Four lids a year are wanted for the service opening in a robot's shoulder. Behind it lie the screws that hold the arm. The datum is the shoulder's centre, y back, z up. The opening is a keyhole: half width 27.3 mm from its round top at z = 27.3 down to about −14, then narrowing to about 18 at z = −34 and widening to 21 at its foot, z = −72.3. The lid must lie flush with the shell around it. That surface is at y = −76 on the axis. To the sides and above it falls back to −74 at 24 mm and −69 at 37 mm; below, to −74 at 39 mm and −70 at 61 mm. From there down it follows a 45° cone about the z axis, which narrows downward and brings it to −58 at the opening's foot. A metal bracket behind has its face at y = −66, bevelled back at 45° below z = −50, with two M3 threads at x = ±10, z = −33. Loads are those of handling.

The opening and the surface around it set the lid's outline and outside. What is left to choose is how it is held and how thick it is. It is sintered in PA12, which reproduces the double curve directly.

The outline is 0.3 mm smaller than the opening all round, so the painted lid drops in without scraping. The skin is 2.5 to 3 mm thick. Its inside repeats the curve of the outside, 3 mm further back along y. That leaves 3 mm in the middle, about 2.9 mm at the lid's edge at the sides and on top, and 2.5 mm on the cone below. An inside that ran flat at y = −73 would be simpler, but would leave only about 1.2 mm on a ring that lies 22 mm from the axis at the sides and above, and 37 mm below, where it passes the screws.

Two bosses of 9 mm run from the skin back to the bracket's face. They set the lid's depth, so it comes out flush without adjustment. Each has a 3.4 mm hole through a 2 mm floor. A 6 mm counterbore above it sinks the M3 head below the surface. The floor is squeezed between head and metal, so the screws don't bend the skin. Both screws sit near the middle, and one key opens the lid.

The model, in build123d:

```python
"""Shoulder cap. The blue keyhole over the bracket's screws, flush with the ball."""

import functools
import math
from bisect import bisect
from itertools import accumulate
from build123d import *

SKIN = 2.5  # of the printed covers
PILOT = 1.5  # depth of a centring recess
METRIC = {2: (0.4, 2.4, 3.8, 1.5), 2.5: (0.45, 2.9, 4.5, 2), 3: (0.5, 3.4, 5.5, 2.5), 4: (0.7, 4.5, 7, 3),
          5: (0.8, 5.5, 8.5, 4), 6: (1, 6.6, 10, 5), 8: (1.25, 9, 13, 6), 10: (1.5, 11, 16, 8)}


def outline_at(x, y0, y1, z0, z1, n, mid):
    """The outline across X at x: y0 to y1 wide at height mid, z0 to z1 high. n above and below: 2 an ellipse, 6 nearly square."""
    y, half, edges = (y0 + y1) / 2, (y1 - y0) / 2, []
    for high, power in zip((z1 - mid, z0 - mid), n):
        turns = [k * math.pi / 400 for k in range(401)]
        rise = [abs(math.sin(t)) ** (2 / power) if 0 < k < 400 else 0 for k, t in enumerate(turns)]
        fine = [Vector(x, y + half * math.copysign(abs(math.cos(t)) ** (2 / power), math.cos(t)), mid + high * r) for t, r in zip(turns, rise)]
        run = [0, *accumulate((b - a).length for a, b in zip(fine, fine[1:]))]
        spots = [(bisect(run, s := run[-1] * k / 12) - 1, s) for k in range(1, 12)]
        points = [fine[0], *(fine[i] + (fine[i + 1] - fine[i]) * ((s - run[i]) / (run[i + 1] - run[i])) for i, s in spots), fine[-1]]
        ways = [Vector(0, 0, way * high).normalized() * (run[-1] / 12) for way in (1, -1)]
        edges.append(Edge.make_spline(points, ways, parameters=list(range(13)), scale=False))
    return Wire(edges)


def rounded(s, depth, how):
    """Rows that close the end s over depth: a "dome", a "barrel" about Y, or "flat" with an edge of that radius."""
    x, y0, y1, z0, z1, n, mid = s
    y, out = (y0 + y1) / 2, []
    for f in (0.12, 0.2, 0.3, 0.4, 0.5, 0.6, 0.7, 0.8, 0.87, 0.93, 0.97, 0.99, 1):
        fy, fz = {"dome": (f, f), "barrel": (1, f), "flat": (1, 1)}[how]
        edge = abs(depth) * (1 - f) * (how == "flat")
        out.append((x + depth * (1 - math.sqrt(1 - f * f)), y + (y0 - y) * fy + edge, y + (y1 - y) * fy - edge, mid + (z0 - mid) * fz + edge, mid + (z1 - mid) * fz - edge, n, mid))
    return out


def even(rows):
    """Rows at even steps, on curves that pass through the given ones and never overshoot them: a loft through uneven sections bulges."""
    flat = [(*r[:5], *(r[5] if isinstance(r[5], tuple) else (r[5], r[5])), r[6]) for r in rows]
    steps = [math.hypot(b[0] - a[0], max(abs(v - u) for u, v in zip(a[1:5], b[1:5]))) for a, b in zip(flat, flat[1:])]
    rates = [[(v - u) / h for u, v in zip(a, b)] for a, b, h in zip(flat, flat[1:], steps)]
    slopes = [rates[0], *([2 * p * q / (p + q) if p * q > 0 else 0 for p, q in zip(a, b)] for a, b in zip(rates, rates[1:])), rates[-1]]
    out, count = [], min(max(round(sum(steps) / 15), 20), 40)
    for i in range(count):
        s, k = i * sum(steps) / (count - 1), 0
        while k < len(steps) - 1 and s > steps[k]:
            s, k = s - steps[k], k + 1
        t, h = s / steps[k], steps[k]
        r = [(1 + 2 * t) * (1 - t) ** 2 * a + t * (1 - t) ** 2 * h * p + t * t * (3 - 2 * t) * b + t * t * (t - 1) * h * q for a, b, p, q in zip(flat[k], flat[k + 1], slopes[k], slopes[k + 1])]
        out.append((*r[:5], (r[5], r[6]), r[7]))
    return out


def laid(rows, wall, start, end):
    """The rows of a body, or with wall of the room inside it, which runs 1 past an open end."""
    rows = [(*r[:5], r[5] if len(r) > 5 else 2.5, r[6] if len(r) > 6 else (r[3] + r[4]) / 2) for r in rows]
    if wall:
        slope = lambda k, i: (rows[min(k + 1, len(rows) - 1)][i] - rows[max(k - 1, 0)][i]) / (rows[min(k + 1, len(rows) - 1)][0] - rows[max(k - 1, 0)][0])
        rows = [(r[0], *(r[i] + wall * math.hypot(1, slope(k, i)) * (1 if i % 2 else -1) for i in range(1, 5)), *r[5:]) for k, r in enumerate(rows)]
    for way, how in ((1, start), (-1, end)):
        first, rest = (rows[0], rows[1:]) if way > 0 else (rows[-1], rows[-2::-1])
        first = (first[0] + way * (wall if how else -bool(wall)), *first[1:])
        rows = ((rounded(first, way * (how[0] - wall * (how[1] == "dome")), how[1]) if how else [first]) + rest)[::way]
    return even(rows)


def body(rows, wall=0.0, start=None, end=None, at=Plane.XY):
    """A smooth solid along X through rows (x, y0, y1, z0, z1, n). start, end: (depth, "dome", "barrel" or "flat") closes that end."""
    return Solid.make_loft([at * outline_at(*row) for row in laid(rows, wall, start, end)])


SUB, CUT = Mode.SUBTRACT, Mode.INTERSECT
X, Y, Z = Vector(1, 0, 0), Vector(0, 1, 0), Vector(0, 0, 1)
SIDES = (1, -1)


def outline(*corners):
    """A face through corners (u, v) or (u, v, radius)."""
    bends = []
    for k, (u, v, *r) in enumerate(corners):
        p = Vector(u, v)
        a, b = ((Vector(*corners[(k + step) % len(corners)][:2]) - p).normalized() for step in (-1, 1))
        half, r = math.radians(a.get_angle(b)) / 2, r[0] if r else 0
        bends.append((p + a * (r / math.tan(half)), p + (a + b).normalized() * (r / math.sin(half) - r), p + b * (r / math.tan(half))) if r else (p, p, p))
    edges = []
    for (a, m, b), following in zip(bends, bends[1:] + bends[:1]):
        edges += [Edge.make_three_point_arc(a, m, b)] if (a - b).length > 1e-6 else []
        edges += [Edge.make_line(b, following[0])] if (following[0] - b).length > 1e-6 else []
    return Face(Wire(edges))


def twin(*half):
    """A face that is symmetric about u = 0, from the corners of its right half."""
    return outline(*half, *((-u, *rest) for u, *rest in reversed(half) if u))


def slabs(plane, way, faces, spans, mode):
    """Extrudes each face of the plane over each span along way."""
    faces = faces if isinstance(faces, list) else [faces]
    add([Solid.extrude(Pos(way * a) * (plane * face), way * (b - a)) for face in faces for a, b in spans], mode=mode)


def fore(faces, *spans, mode=Mode.ADD):
    """Extrudes a front view (x, z) along Y."""
    slabs(Plane.XZ, Y, faces, spans, mode)


def spot(x, y, z, way=Z):
    """A place whose z points along way; its x stays the piece's x, or is the piece's y on a side face."""
    return Plane((x, y, z), Y if abs(way.X) > 0.9 else X - way * way.X, way).location


def rod(d, z0, z1):
    return Solid.make_cylinder(d / 2, z1 - z0, Plane((0, 0, z0)))


def cored(places, d, z0, z1, mode=SUB):
    """A round hole or, added, a boss along the z of each place."""
    add([place * rod(d, z0, z1) for place in places], mode=mode)


ABDUCTION_FACE, ARM_FACE = -53, -77  # output faces of the shoulder's drives in front (y) and below (z)
BRACKET_FRONT = ABDUCTION_FACE - 13
BALL_SEAM = -36
BALL_FRONT = [(-76, 10, 15, 2), (-74, 24, 39, 2.1), (-69, 37, 63, 2.4), (-61, 46, 76, 2.4), (-50, 54, 84, 2.2), (BALL_SEAM - 1, 59.7, 92, 2)]
CAP_FLOOR = 2
KEYHOLE_SCREWS = [(s * 10, -33) for s in SIDES]


@functools.cache
def shoulder_nose(wall=0.0):
    """The ball's front, which narrows below to the upper arm's top; or with wall the room inside it.
    That is set back by 1.2 walls along y, so that the full wall is left where the front slopes."""
    low, r = ARM_FACE - PILOT, UPPER_ROWS[0][1] - 1.4 * wall
    with BuildPart(mode=Mode.PRIVATE) as nose:
        add(body([(y + 1.2 * wall, -w, w, -reach, w, (2, n), 0) for y, w, reach, n in BALL_FRONT], at=Plane((0, 0, 0), Y, Z)))
        add(Solid.make_cone(r - wall, r + 160, 160 + wall, Plane((0, 0, low - wall))), mode=CUT)
    return nose.part


def keyhole(more):
    return twin((27 + more, 27 + more, 26.9 + more), (27 + more, -14, 27), (18 + more, -34, 30), (21 + more, -72 - more, 6 + more))


UPPER_ROWS = [(80, 52, -52, 52, 2), (120, 55, -55, 55, 2.1), (175, 58, -58, 57, 2.3), (228, 57, -50, 53, 2.5), (262, 53, -35, 47, 2.8),
              (300, 43, -15, 38, 3.4), (330, 38, -8, 30, 4.4)]

screws_at = [spot(x, BRACKET_FRONT, z, -Y) for x, z in KEYHOLE_SCREWS]
with BuildPart() as bosses:
    cored(screws_at, 9, 0, 15, Mode.ADD)
    add(shoulder_nose(SKIN / 2), mode=CUT)
with BuildPart() as cap:
    add(shoulder_nose())
    add(shoulder_nose(SKIN), mode=SUB)
    fore(keyhole(0), (-90, -44), mode=CUT)
    add(bosses.part)
    cored(screws_at, METRIC[3][1], 0, CAP_FLOOR)
    cored(screws_at, 6, CAP_FLOOR, 15)

result = cap.part
```
